In a series motor that runs at up to 26,700 rpm, this part is the turning core that carries the winding and passes 2 N m to the shaft in an overload. It turns in a stator with a 43 mm bore, 50 mm long, and an insulating sleeve, 16 mm across, is moulded between its bore and the shaft. The winding has 24 coils of 18 turns in 0.56 mm enamelled wire, held in by fibre wedges 4 mm wide and 0.5 mm thick, on a 0.25 mm insulating coat. It runs hot, and 60,000 are needed a year.

The iron's magnetism reverses hundreds of times a second, so a solid core would overheat. The core is stamped from 0.5 mm M400-50A sheet and interlocked into a 50 mm stack that matches the stator.

A 42 mm diameter leaves a 0.5 mm air gap. Twelve slots take two coils for each slot, or 24 × 18 × 2 / 12 = 72 wires in each. Those wires fill 17.7 mm² of about 37 mm², which leaves room for the coat, the wedge and resin.

The teeth are 3 mm wide. Lips 1 mm thick narrow each slot's mouth to 2 mm, so the 4 mm wedge cannot fly out.

The 16 mm bore has two round notches, 0.8 mm deep. The moulded sleeve fills them, so the torque does not rest on adhesion alone.

The part in build123d (millimetres):

```python
"""Armature stack."""

from build123d import *

STACK_L = 50
ROTOR_R = 21
SLOTS = 12
ROOT_R = 13.5
TOOTH_W = 3
SLEEVE_D = 16


def rotor_teeth():
    with BuildSketch() as s:
        Circle(ROOT_R)
        with PolarLocations(ROTOR_R - 5, SLOTS):
            Rectangle(9, TOOTH_W)
    return s.sketch


def rotor_bore():
    """With two notches, which the sleeve fills."""
    with BuildSketch() as s:
        Circle(SLEEVE_D / 2)
        with PolarLocations(SLEEVE_D / 2 - 0.7, 2):
            Circle(1.5)
    return s.sketch


with BuildPart() as p:
    with BuildSketch():
        Circle(ROTOR_R)
        Circle(ROTOR_R - 1, mode=Mode.SUBTRACT)
        with PolarLocations(ROTOR_R, SLOTS, 180 / SLOTS):
            Rectangle(5, 2, mode=Mode.SUBTRACT)
        add(rotor_teeth())
        add(rotor_bore(), mode=Mode.SUBTRACT)
    extrude(amount=STACK_L)

result = p.part
```
